The top of a machine's weight tower needs a lid that hides the fixings and keeps the back cover from being lifted off, yet comes away by hand for service. The tower's outline there is 506 mm wide: a front 184 mm wide, flanks falling back 10° to the sides, and a back that rises at 16° from each side to a ridge 237 mm behind the front. From the top plate's upper face, threaded rods stand up 15 mm and the tower's walls 6 mm, and the back cover's upper edge, 2.7 mm outside the wall, reaches 5 mm up. It carries no load but is wiped with disinfectant, and 200 are needed a year.

Two hundred large, shallow lids a year do not pay for an injection mould. I thermoform it in ABS over a raised tool and trim the rim level.

That process asks for draft and soft corners: the skirt leans in by 3°, the upright corners start at an 18 mm radius and the top edge is rounded to 12 mm. The wall is 2.5 mm.

The outline follows the tower, 6 mm larger at the rim. Less the wall, that leaves 3.5 mm inside, enough for the back cover's 2.7 mm. The skirt hangs 10 mm below the plate's upper face, so it stands behind the cover's top edge and stops it from coming away.

The lid is 30 mm high in all. Its flat underside lies 17.5 mm above the plate, 2.5 mm over the rods, and gives push-in fasteners a surface to be glued to.

The part in FreeCAD (millimetres):

```python
"""Cap. z = 0 is at its rim, 10 mm below the top plate's upper face; y = 0 is at the tower's front."""

from math import atan2, cos, degrees, radians, sin, tan

import FreeCAD as App
import Part
from FreeCAD import Vector

FOOT_H = 12
TOWER_W = 506
TOWER_D = 301
FACE_W = 184
FACET = 10
BACK_LEAN = 2
BACK_VEE = 16
CAP_TOP, CAP_H, CAP_R, CAP_OVER, CAP_WALL, DRAFT = 1886, 30, 12, 6, 2.5, 3

ORIGIN = Vector(0, 0, 0)
UP = Vector(0, 0, 1)


def tower_plan(z, grow):
    """The shell's outline at a height."""
    ridge = TOWER_D - (z - FOOT_H) * tan(radians(BACK_LEAN))
    half = [
        (FACE_W / 2, 0),
        (TOWER_W / 2, (TOWER_W - FACE_W) / 2 * tan(radians(FACET))),
        (TOWER_W / 2, ridge - TOWER_W / 2 * tan(radians(BACK_VEE))),
    ]
    points = [*half, (0, ridge), *((-x, y) for x, y in half[::-1])]
    points = [Vector(x, y, 0) for x, y in points]
    corners = []
    for i, point in enumerate(points):
        a = (point - points[i - 1]).normalize()
        b = (points[(i + 1) % len(points)] - point).normalize()
        corners.append(point + (a + b).cross(UP) * (grow / (1 + a.dot(b))))
    return corners


def edge_section(inset):
    """Half section of a rounded corner, from its axis out to the drafted side."""
    corner_r = 18 - inset
    height = CAP_H - inset
    r = CAP_R - inset
    draft = radians(DRAFT)
    zc = height - r
    xc = corner_r - zc * tan(draft) - r / cos(draft)

    def on_arc(angle):
        return Vector(xc + r * cos(angle), 0, zc + r * sin(angle))

    start, middle, end = on_arc(draft), on_arc((draft + radians(90)) / 2), Vector(xc, 0, height)
    arc = Part.Arc(start, middle, end).toShape()
    lines = Part.makePolygon([end, Vector(0, 0, height), ORIGIN, Vector(corner_r, 0, 0), start])
    return Part.Face(Part.Wire([arc, *lines.Edges]))


def cap_body(inset):
    # the corner axes, 18 mm inside the cap's outline
    axes = tower_plan(CAP_TOP - CAP_H, CAP_OVER - 18)
    section = edge_section(inset)
    core = Part.Face(Part.makePolygon([*axes, axes[0]])).extrude(Vector(0, 0, CAP_H - inset))
    pieces = []
    for i, p in enumerate(axes):
        q = axes[(i + 1) % len(axes)]
        side = q - p
        following = axes[(i + 2) % len(axes)] - q
        outward = degrees(atan2(side.y, side.x)) - 90
        profile = section.rotated(ORIGIN, UP, outward)
        pieces.append(profile.translated(p).extrude(side))
        pieces.append(profile.translated(q).revolve(q, UP, degrees(side.getAngle(following))))
    return core.multiFuse(pieces).removeSplitter()


result = cap_body(0).cut(cap_body(CAP_WALL))
Part.show(result)
```
